Last gear of a wheel drive: it turns the axle at 33 rpm and must pass on 6 N m when the wheel is blocked, in either direction.

Measure heights from the axle's collar, 14 mm across, on which the gear stands. Above the collar, the axle is 12 mm across with two flats 8.4 mm apart. A shim closes the seat at 10.2 mm. The gear is dropped on by hand.

The driving pinion has 14 teeth, module 1, profile shift +0.3, and stands 29 mm away. It reaches from below the collar's face up to 9.6 mm. The case leaves a radius of 24.7 mm round the axle. Another wheel turns 3.3 mm below the collar's face and overlaps this gear.

The gear runs in grease. The drive has a tight mass limit, so leave out metal that does no work. Quantity: 100,000 a year.

A spacing of 29 mm at module 1 asks for 2 x 29 - 14 = 44 teeth. A shift of -0.3 answers the pinion's and keeps the spacing. The tips then reach 22.7 mm, 2 mm clear of the case.

The blocked wheel puts 6 / 0.022 = 273 N on the teeth. Over 9.6 mm of shared width that is about 95 MPa at the roots, which suits hardened sintered steel. Pressing also gives the flatted bore without a broach.

The gear is 10 mm thick at rim and hub only. A ring-shaped recess 6 mm deep, from the collar's side, leaves a 4 mm web and saves nearly 30 g. Its walls lean by 5 degrees, so that the punch withdraws.

The bore is 12.1 mm with flats 8.5 mm apart: 0.1 mm of play, so the gear drops on. The flats see about 50 MPa at 6 N m. The play adds about 1.3 degrees of backlash at the wheel.

CAD program (CadQuery, mm):

```python
"""Output gear. Z = 0 is at half its height: the collar's face is at Z = -5, and the shim's side looks up."""

from math import acos, cos, degrees, pi, radians, sin, tan
import cadquery as cq

MODULE, COUNT = 1, 44
PRESSURE_ANGLE, SHIFT, THINNING = 20, 0.3, 0.1  # pinions are shifted out, wheels in; in modules
OUTPUT_GEAR_Z = (-5, 5)
OUTPUT_RECESS, OUTPUT_WEB, RECESS_DRAFT = (8.5, 17.5), 4, 5
GEAR_SEAT_D = 12
FLATS_AF = 8.4
FLATS_PLAY = 0.1


def lean(height, angle):
    return abs(height) * tan(radians(angle))


def polar(r, angle):
    return r * cos(radians(angle)), r * sin(radians(angle))


def toothed(module, count, z0, z1):
    """A wheel with involute teeth and a gap on -X."""
    shift, alpha = -SHIFT, radians(PRESSURE_ANGLE)
    pitch = module * count / 2
    base, tip, root = pitch * cos(alpha), pitch + module * (1 + shift), pitch - module * (1.25 - shift)
    foot = root + module / 4

    def involute(a):
        return tan(a) - a

    def half(r):
        return degrees(
            (pi / 2 + 2 * shift * tan(alpha) - THINNING) / count
            + involute(alpha)
            - involute(acos(min(base / r, 1)))
        )

    radii = [foot + (tip - foot) * k / 5 for k in range(6)]
    step = 360 / count
    first = 180 + step / 2
    outline = cq.Workplane("XY", origin=(0, 0, z0)).moveTo(*polar(foot, first - half(foot)))
    for k in range(count):
        mid = first + step * k
        outline = (
            outline.spline([polar(r, mid - half(r)) for r in radii[1:]], includeCurrent=True)
            .threePointArc(polar(tip, mid), polar(tip, mid + half(tip)))
            .spline([polar(r, mid + half(r)) for r in radii[-2::-1]], includeCurrent=True)
            .threePointArc(polar(root, mid + step / 2), polar(foot, mid + step - half(foot)))
        )
    return outline.close().extrude(z1 - z0)


def recess(radii, z0, z1):
    """A ring-shaped pocket between a wheel's hub and rim, from its face at z0."""
    (hub, rim), side = radii, lean(z1 - z0, RECESS_DRAFT)
    return (
        cq.Workplane("XZ")
        .polyline([(hub, z0), (rim, z0), (rim - side, z1), (hub + side, z1)])
        .close()
        .revolve(360, (0, 0), (0, 1))
        .faces(">Z")
        .edges()
        .fillet(0.5)
    )


def gear_bore(height):
    return (
        cq.Workplane("XY")
        .circle((GEAR_SEAT_D + FLATS_PLAY) / 2)
        .extrude(height, both=True)
        .intersect(cq.Workplane("XY").box(FLATS_AF + FLATS_PLAY, 2 * GEAR_SEAT_D, 2 * height))
    )


low, high = OUTPUT_GEAR_Z
result = (
    toothed(MODULE, COUNT, low, high)
    .cut(recess(OUTPUT_RECESS, low, high - OUTPUT_WEB))
    .cut(gear_bore(high - low))
)
```
